Each motor has two brush arms, and each arm swings on its own pin, so 80,000 pins are needed a year. The pin stands in a plastic post, whose face is the datum, in a blind hole 1.78 mm across and 3 mm deep, with a 0.3 mm chamfer at its mouth. The arm has two eyes of 2.1 mm and measures 6.6 mm over them. It must turn freely, with 0.4 mm of end play and no adjustment. A spring coil round the pin pushes it sideways with up to 1 N. Arm and spring are threaded on the pin before it goes into the post, and it must then stay put in warm, dusty air.

End play without adjustment means the pin has to set its own depth. It bottoms in the 3 mm hole, and its shank is 7 mm long, so the head stops 7 mm from the post and the 6.6 mm arm keeps 0.4 mm.

The shank is 2 mm across, a running fit in the eyes. The tip is reduced to 1.8 mm, so that after knurling it still passes the eyes, yet bites in the 1.78 mm hole. A 3.2 mm head, 0.7 mm thick, retains the arm.

Cold heading from 304 wire forms head and reduced tip in two blows, and the steel does not rust. Even with the 1 N at the far end of the shank, bending at the tip is 7 N mm / 0.57 mm³ = 12 MPa. A 0.3 mm chamfer leads the tip into its hole.

CAD program (FreeCAD, mm):

```python
"""Pivot pin. z = 0 is the underside of the head, and the tip points up; the post's face is at z = 7."""

import math
import FreeCAD as App
import Part
from FreeCAD import Vector

EDGE = 0.3  # edge break and lead-in
PIN_D = 2
PIN_L = 10
PIN_HEAD_D = 3.2
PIN_HEAD_L = 0.7
PIN_TIP_D, PIN_TIP_L = 1.8, 3  # drawn plain; knurled to 1.95 over the crests, which pass the arm's eyes and bite in the post


def rims(part, *places):
    """The circular edges at these places, each a diameter and a height."""
    circles = [edge for edge in part.Edges if isinstance(edge.Curve, Part.Circle)]
    return [edge for edge in circles if any(math.dist((2 * edge.Curve.Radius, edge.Curve.Center.z), place) < 1e-4 for place in places)]


head = Part.makeCylinder(PIN_HEAD_D / 2, PIN_HEAD_L, Vector(0, 0, -PIN_HEAD_L))
shank = Part.makeCylinder(PIN_D / 2, PIN_L - PIN_TIP_L)
lead_in = Part.makeCone(PIN_D / 2, PIN_TIP_D / 2, EDGE, Vector(0, 0, PIN_L - PIN_TIP_L))
tip = Part.makeCylinder(PIN_TIP_D / 2, PIN_TIP_L - EDGE, Vector(0, 0, PIN_L - PIN_TIP_L + EDGE))

pin = head.multiFuse([shank, lead_in, tip]).removeSplitter()
pin = pin.makeChamfer(EDGE, rims(pin, (PIN_TIP_D, PIN_L)))
pin = pin.makeFillet(EDGE, rims(pin, (PIN_HEAD_D, -PIN_HEAD_L)))

result = pin
Part.show(result)
```
